The ring closes a plastic ferrule onto a 1.59 mm tube, once, at the factory, and then passes a nut's thrust to it.

- Datum: back of the ferrule's head, z = 0. The head is 4.6 mm across.
- Ferrule nose: 2.75 mm diameter at z = 0, tapering to 2.55 at z = 2.3, bored 1.6. It must close to about 1.5 and stay closed with the nut off.
- Nut: a recess 3.9 mm wide, from z = 1 to a flat floor at z = 2.5. The nut's bore at that floor is 1.9 mm.
- Tightening must not squeeze the tube further.
- The nut must slip on this part before the ferrule turns; the ferrule grips its seat at a mean radius of 1.55 mm.
- Thrust 120 N, at times 240 N.
- Dry, but near dilute nitric acid.
- 4,000 a year.

To close the nose by a set amount, the ring must hardly stretch, so it is steel. I choose 316, passivated, because of the acid nearby.

The bore follows the nose's taper but is 0.1 mm smaller all along, 2.65 mm at the mouth and 2.43 at the back. At 2.5° a side it holds itself by friction. The front face lands on the ferrule's head, and that stop is what keeps later tightening from squeezing the tube. The ring is 2.5 mm long, so the 2.3 mm nose ends 0.2 mm inside it and the nut never touches the ferrule.

The neck is 3.3 mm across and flares to 3.7, which leaves 0.1 mm all round in the recess. A 0.2 mm chamfer on the back edge leads into the recess and trims the thrust face to a mean radius of 1.44 mm, just under the ferrule's 1.55.

Outside and taper are turned in one chucking, so they run true; the taper is held to JS7.

CAD program (build123d, mm):

```python
"""Lock ring. The mouth of the taper lies on z = 0; the nut bears on the wide face."""

from build123d import *

RECESS_L = 1.5
NOSE_ROOT_D, NOSE_TIP_D, NOSE_L = 2.75, 2.55, 2.3  # self-locking taper, which ends inside the ring
TAPER = (NOSE_ROOT_D - NOSE_TIP_D) / NOSE_L
RING_D, RING_NECK_D, RING_NECK_L = 3.7, 3.3, 0.6  # lock ring; it lands on the ferrule's head, so tightening adds no squeeze
RING_PROUD = 1  # neck and flare stand out of the nut
RING_L = RING_PROUD + RECESS_L
RING_CHAMFER = 0.2  # leads into the recess, and leaves a thrust face smaller than the seal, so that the nut slips first
SWAGE = 0.1  # the ring's bore is this much under the turned nose
RING_MOUTH_D = NOSE_ROOT_D - SWAGE
RING_THROAT_D = RING_MOUTH_D - TAPER * RING_L

with BuildPart() as ring:
    with BuildSketch(Plane.XZ):
        Polygon((RING_MOUTH_D / 2, 0), (RING_NECK_D / 2, 0), (RING_NECK_D / 2, RING_NECK_L),
                (RING_D / 2, RING_PROUD), (RING_D / 2, RING_L), (RING_THROAT_D / 2, RING_L), align=None)
    revolve(axis=Axis.Z)
    chamfer(ring.edges().group_by(Axis.Z)[-1].sort_by(SortBy.RADIUS)[-1], RING_CHAMFER)

result = ring.part
```
